Lowest member of an indoor robot vehicle, 372 kg laden. Datum: vehicle centre on the floor, x left, y rearward; both sides alike but for the bumpers' leads.

- Top face at z = 45; ground clearance at least 25 mm.
- Skirts' inner faces: x = 284 at the ends, 263 amidships, y = ±383. Each corner is cut off from (284, 321) to (231, 374), and the ends bow out between the corners.
- Uprights 10 mm thick stand on it: lengthwise at (177, ±130) and (115, ±280), crosswise at (60, ±205). The two spots at x = 177 belong to one upright, which runs from y = -200 to 200 and arches over the drive.
- Drives need free space: beyond x = 200 for |y| < 95, beyond 130 for |y| < 50, beyond 18 for |y| < 35.
- Castors swivel at (208, ±280) and sweep 64 mm radius; the front ones also shift 4 mm fore and aft.
- Buffers 20 mm across land at (211, -190) and (211, 118) with up to 3 kN.
- A code reader looks down at (0, -150), on M5 posts at x = ±38.
- Skirts and bumpers take M4 screws into the rim at z = 38.5 and 40.5.
- The bumpers are safety edges. Each sends a lead in through its skirt at z = 40.5 and up behind it, at (72, 383) and (-72, -383).
- 100 a year.

The rim screws set the thickness. With its top at 45, a 10 mm plate would leave 1.5 mm under the lower M4 threads; 15 mm leaves 6.5, and 30 mm of ground clearance. I laser-cut it from S235, which welds to the uprights, then drill and tap it in a jig.

Twelve slots of 40.2 x 10.6 mm take tabs on the uprights, so the plate is its own welding fixture. The 0.6 mm across covers the scatter of plate thickness.

Each drive gets a stepped opening that narrows inward. It leaves a strip only 30 mm wide at mid-length, so the uprights must carry the bending there. It ends at y = ±100, so both buffers land on solid plate.

The rear castor holes are 136 mm, 4 mm clear of the sweep. The front ones are 8 mm longer for the shift. About 8 mm of rim remains outside them, enough to keep the edge continuous.

The model, in CadQuery:

```python
"""Floor plate."""

from math import cos, radians, sqrt, tan
import cadquery as cq

SKIRT = 3
HALF_WIDTH = 290
SEAM_Y = 288
BOW_ANGLE = 4.5
BOW_R = 2730
BASE_X, WAIST_X, WAIST_Y, FLANK_Y, BASE_CORNER_Y, BASE_CORNER = 287, 266, 195, 230, 322, 55
CLEARANCE = 30
SKIRT_PLAY = 0.4  # between a formed skirt and the floor plate
BUMPER_Z = (32, 49)
BUMPER_SCREWS = (12, 29)
SKIRT_SCREW_X = 150
EDGE_LEAD = 72
CHARGER_Y = 386
FLOOR_T = 15
WEB_T = 10
WEB_X = 172
CROSS_Y = 200
GUSSET_X = 115
TAB = 40
WEB_FEET = (-130, 130)
CROSS_TAB_X = 60
TAB_PLAY, PLATE_PLAY = 0.2, 0.6  # along a slot, and across it for the scatter of the plate's thickness
WHEEL_R = 80
CARRIER_X = 205.5
DRIVE_WINDOW, MOTOR_WINDOW = 54, 40  # half the width of the openings for gearbox and motor
CASTOR_X = 208
CASTOR_Y = 280
CASTOR_HOLE = 136
CASTOR_SWAY = 8  # the front ones shift by half of this each way
READER_Y = -150
READER_SCREWS = 76
READER_HOLE = 60


def outline(corners):
    """A sketch through corners (x, y, radius)."""
    points = [cq.Vector(x, y, 0) for x, y, _ in corners]
    sketch = cq.Sketch().face(cq.Wire.makePolygon(points, close=True))
    for x, y, radius in corners:
        corner = cq.selectors.NearestToPointSelector((x, y, 0))
        sketch = sketch.reset().vertices(corner).fillet(radius)
    return sketch.reset()


def inset(corners, by):
    """The same line of corners, moved to its left."""
    points, moved = [cq.Vector(c[0], c[1], 0) for c in corners], []
    ways = [(b - a).normalized() for a, b in zip(points, points[1:])]
    for k, corner in enumerate(corners):
        beside = ways[max(k - 1, 0):k + 1]
        a, b = (cq.Vector(-w.y, w.x, 0) for w in (beside[0], beside[-1]))
        at = points[k] + (a + b) * (by / (1 + a.dot(b)))
        moved.append((at.x, at.y, *(r - by if a.cross(b).z > 0 else r + by for r in corner[2:])))
    return moved


def mirrored(corners):
    """The corners on the other side of x = 0, in the order that carries the line on."""
    return [(-c[0], *c[1:]) for c in reversed(corners) if c[0]]


def turned_round(corners):
    return [(-c[0], -c[1], *c[2:]) for c in corners]


def bowed_end(x, y, corner, radius):
    """The rear end of the body from the left seam (+x) to the right: flank, chamfer, bowed face."""
    half = [(x, SEAM_Y), (x, y, radius), (x - corner, y + corner, radius), (0, y + corner + (x - corner) * tan(radians(BOW_ANGLE)), BOW_R)]
    return half + mirrored(half)


BASE_END = bowed_end(BASE_X, BASE_CORNER_Y, BASE_CORNER, 4 + SKIRT)
BASE_SIDE = [(BASE_X, 2 - SEAM_Y), (BASE_X, -FLANK_Y, 4 + SKIRT), (WAIST_X, -WAIST_Y, 4), (WAIST_X, WAIST_Y, 4), (BASE_X, FLANK_Y, 4 + SKIRT), (BASE_X, SEAM_Y - 2)]

# Screws of one quarter: a point on the body's outer face, and the way that face looks
EDGE_Z = sum(BUMPER_Z) / 2
bow_way = cq.Vector(SKIRT_SCREW_X, sqrt(BOW_R ** 2 - SKIRT_SCREW_X ** 2), 0)
bow_centre = cq.Vector(0, BASE_END[3][1] - BOW_R / cos(radians(BOW_ANGLE)), EDGE_Z)
chamfer_middle = cq.Vector(BASE_X - BASE_CORNER / 2, BASE_CORNER_Y + BASE_CORNER / 2, EDGE_Z)
waist = cq.Vector(WAIST_X, WAIST_Y, EDGE_Z - 2)
joggle = cq.Vector(BASE_X - WAIST_X, FLANK_Y - WAIST_Y, 0).normalized()
SCREWS = [(bow_centre + bow_way, bow_way.normalized()), (chamfer_middle, cq.Vector(1, 1, 0).normalized())]
SCREWS += [(waist + joggle * d, cq.Vector(joggle.y, -joggle.x, 0)) for d in BUMPER_SCREWS]

floor = cq.Workplane("XY", origin=(0, 0, CLEARANCE))


def window(places, width, height, radius):
    """Rounded openings through the floor."""
    return floor.pushPoints(places).rect(width, height).extrude(FLOOR_T).edges("|Z").fillet(radius)


half = inset(BASE_SIDE, SKIRT)[1:-1] + inset(BASE_END, SKIRT + SKIRT_PLAY)[1:-1]
plate = floor.placeSketch(outline(half + turned_round(half))).extrude(FLOOR_T)
plate = plate.intersect(floor.rect(2 * HALF_WIDTH, 2 * (CHARGER_Y - SKIRT - SKIRT_PLAY)).extrude(FLOOR_T))

# wheel, carrier, gearbox and motor
sides = [(BASE_X, 0), (-BASE_X, 0)]
plate = (
    plate
    .cut(window(sides, 2 * (BASE_X - CARRIER_X + 10), 2 * WHEEL_R + 40, 8))
    .cut(window(sides, 2 * (BASE_X - 125), 2 * DRIVE_WINDOW, 8))
    .cut(window(sides, 2 * (BASE_X - 15), 2 * MOTOR_WINDOW, 8))
    # the safety edges' leads
    .cut(window([(EDGE_LEAD, CHARGER_Y), (-EDGE_LEAD, -CHARGER_Y)], 16, 60, 7))
)

# castors and reader
plate = (
    plate
    .pushPoints([(CASTOR_X, CASTOR_Y), (-CASTOR_X, CASTOR_Y)])
    .circle(CASTOR_HOLE / 2).cutBlind(FLOOR_T)
    .pushPoints([(CASTOR_X, -CASTOR_Y), (-CASTOR_X, -CASTOR_Y)])
    .slot2D(CASTOR_SWAY + CASTOR_HOLE, CASTOR_HOLE, 90).cutBlind(FLOOR_T)
    .pushPoints([(0, READER_Y)])
    .circle(READER_HOLE / 2).cutBlind(FLOOR_T)
    .pushPoints([(-READER_SCREWS / 2, READER_Y), (READER_SCREWS / 2, READER_Y)])
    .circle(5 / 2).cutBlind(FLOOR_T)
)

# slots for the tabs of webs, gussets and cross walls
lengthwise = [(side * (WEB_X + WEB_T / 2), y) for side in (1, -1) for y in WEB_FEET]
lengthwise += [(x, y) for x in (-GUSSET_X, GUSSET_X) for y in (-CASTOR_Y, CASTOR_Y)]
crosswise = [(x, side * (CROSS_Y + WEB_T / 2)) for x in (-CROSS_TAB_X, CROSS_TAB_X) for side in (1, -1)]
plate = (
    plate
    .pushPoints(lengthwise).rect(WEB_T + PLATE_PLAY, TAB + TAB_PLAY).cutBlind(FLOOR_T)
    .pushPoints(crosswise).rect(TAB + TAB_PLAY, WEB_T + PLATE_PLAY).cutBlind(FLOOR_T)
)

# Blind M4 threads, with their deeper pilot holes
d, depth, pitch = 4, 11, 0.7
core = (d - pitch) / 2
pilot = depth + 3 * pitch
tapped = (
    cq.Workplane("XZ")
    .polyline([(0, 0), (d / 2, 0), (d / 2, -depth), (core, -depth), (core, -pilot), (0, -pilot - core / tan(radians(59)))])
    .close()
    .revolve(360, (0, 0, 0), (0, 1, 0))
    .val()
)
for at, way in SCREWS:
    at = at - way * SKIRT
    for sx in (1, -1):
        for sy in (1, -1):
            place = cq.Plane(origin=(sx * at.x, sy * at.y, at.z), xDir=(0, 0, 1), normal=(sx * way.x, sy * way.y, 0))
            plate = plate.cut(cq.Workplane(obj=tapped.moved(place.location)))

result = plate
```
